The column hangs from four eye bolts when a crane moves it, and its 2 mm roof can't take that alone. Two cross members under the roof, one at the front and one at the rear, are to lead the pull into the corner posts. Both should be the same part.

Take x from the cabinet's middle and heights from the roof's underside. The posts' inner faces are at x -330 and 330. The eye bolts screw into round bosses, 30 mm across and 32 long, which hang from the roof at x -290 and 290 and must be tied to your part as well. The front door's opening starts 33 mm down, and the equipment rack enters there, so stay above it.

Worst case is two diagonal bolts carrying 345 kg, one on each member: 345 x 9.81 / 2 = 1,690 N. Roof, posts and bosses are stainless 304. The shell is outdoors. 2,000 pieces a year.

Each bolt pulls 40 mm from a post, so the member is a short-armed beam. With 1,690 N on one bolt, the moment is 1,690 x 40 x 620 / 660 = 63,500 N mm.

I chose a channel with its open side up, laser cut and folded from 3 mm stainless 304, so that it can be welded to the roof, posts and bosses. It is 76 wide, 25 deep and 660 long, from post to post. Its two edges meet the roof, and part of each end meets a post.

The weakest section is at a boss, where a 30.2 mm hole cuts the web. About 900 mm³ remain there, which gives 63,500 / 900 = 71 N/mm² even without the roof's help. A 76 mm strip of the 2 mm roof has only 51 mm³ and would yield.

The depth of 25 leaves 8 mm above the door's opening. The bosses stand 7 mm out below the web, which leaves room to weld round them.

CAD program (CadQuery, mm):

```python
"""Roof rail."""

import cadquery as cq

HALF = 357
SKIN = 2
THICK = 3
REBATE = 25  # from a door's outer face to the frame
FRAME_X = HALF - REBATE
LIFT_APART = 580
ROOF_RAIL = (76, 25)
LIFT_D = 30

wide, deep = ROOF_RAIL
long = 2 * (FRAME_X - SKIN)

# The inside bend radius is one thickness
channel = (
    cq.Workplane("XY", origin=(0, 0, THICK - deep))
    .box(long, wide - 2 * THICK, deep - THICK, centered=(True, True, False))
    .edges("|X and <Z")
    .fillet(THICK)
)

rail = (
    cq.Workplane("XY", origin=(0, 0, -deep))
    .box(long, wide, deep, centered=(True, True, False))
    .edges("|X and <Z")
    .fillet(2 * THICK)
    .cut(channel)
    .copyWorkplane(cq.Workplane("XY"))
    .pushPoints([(-LIFT_APART / 2, 0), (LIFT_APART / 2, 0)])
    .hole(LIFT_D + 0.2)
)

result = rail
```
